A wrapper's film runs over an upright roller, and this part closes the roller's lower end and carries it in a 6001 ball bearing (12 × 28 × 8, inner ring 17.1 across). Taking the bearing's upper face as zero, the roller's aluminium tube begins 1 mm above it, is 70 mm outside and is bored to 65 up to a step at 21, and to 64 above it. The film presses on this end with up to 130 N sideways at about 260 rpm, and the roller's weight and brake may push down with 500 N; it must run true without adjustment, among dust and film scraps, for 500 machines a year.

For the roller to run true, the face that fits the tube and the one that fits the bearing must share an axis. I therefore turn plug and journal from one bar in a single chucking. Free-cutting steel suits that, and the loads are small.

The plug is 15 mm long and sits against the tube's step, 5 mm inside the end. It is 65.09 across, a press fit of 0.09. That stretches the aluminium by 0.09/65, about 96 MPa, so it holds without glue or screws and doesn't split the thin wall. The plug's edges have a lead-in of only 0.2 mm, which leaves its inner face 64.69 across, so about 0.35 mm of it meets the step and stops the plug as it is pressed in. A lead-in of 0.5 mm, as on neck and journal, would leave that face 64.09 across and less than 0.05 mm to seat, too little to stop the plug surely. For the plug to sit flat, I ask the tube's designer for a corner no rounder than 0.2 mm where the 65 mm bore meets the step.

Below the plug a 16 mm neck runs 6 mm down to the bearing. Its shoulder touches only the inner ring, which is 17.1 across, so it can't rub on the seal. The 0.5 mm lead-in on its edge leaves a ring from 12 to 15 mm across; the 500 N over those 64 mm² is 8 MPa. The journal is 12.01 mm and as long as the bearing, 8 mm; the slight press keeps the ring from creeping.

CAD program (build123d, mm):

```python
"""Roller foot. z = 0 is the plug's inner face, and z runs down from it; the bearing's upper face is at z = 21."""

from build123d import *

BEARINGS = {"6204": (20, 47, 14, 28.6), "6206": (30, 62, 16, 40.2), "6001": (12, 28, 8, 17.1), "6901": (12, 24, 6, 15.8)}  # ISO 15: bore, outside, width; the inner ring's outside
TIGHT = 0.01
BASE_TOP = 44
ROLLER_Z = 49
PLUG_D, PLUG_L, PLUG_SUNK = 65, 15, 5
CUP_FLANGE = 4


def outline(corners, mode=Mode.ADD):
    """A polygon in the open sketch; a corner (u, v, r) is rounded."""
    face = Face(Wire.make_polygon([c[:2] for c in corners]))
    if face.normal_at().Z < 0:
        face = Face(Wire.make_polygon([c[:2] for c in corners[::-1]]))
    for u, v, radius in (c for c in corners if len(c) == 3):
        face = face.fillet_2d(radius, [face.vertices().sort_by_distance((u, v, 0))[0]])
    return add(face, mode=mode)


def stepped(start, outside, inside=(), edge=0.5):
    """The half section of a turned piece in the open sketch. From z = start, each (diameter, z) runs up to that z; outer corners get a lead-in."""
    def trace(steps):
        return [Vector(d / 2, z) for (d, top), low in zip(steps, [start, *(z for _, z in steps)]) for z in (low, top)]

    points, corners = trace(outside) + trace(inside or [(0, outside[-1][1])])[::-1], []
    for a, p, b in zip([points[-1], *points], points, [*points[1:], points[0]]):
        if p.X > 0 and (p - a).cross(b - p).Z > 0 and min((p - a).length, (b - p).length) > 2.2 * edge:
            corners += [p + (a - p).normalized() * edge, p + (b - p).normalized() * edge]
        else:
            corners.append(p)
    return outline([(p.X, p.Y) for p in corners])


shoulder = ROLLER_Z + PLUG_SUNK + PLUG_L - BASE_TOP - CUP_FLANGE
with BuildPart() as part:
    with BuildSketch(Plane.XZ):
        stepped(0, [(PLUG_D + 0.09, PLUG_L)], edge=0.2)  # a lead-in of 0.5 would all but miss the tube's step
        stepped(0, [(16, shoulder), (12 + TIGHT, shoulder + BEARINGS["6001"][2])])  # neck and journal; the neck starts inside the plug
    revolve(axis=Axis.Z)

result = part.part
```
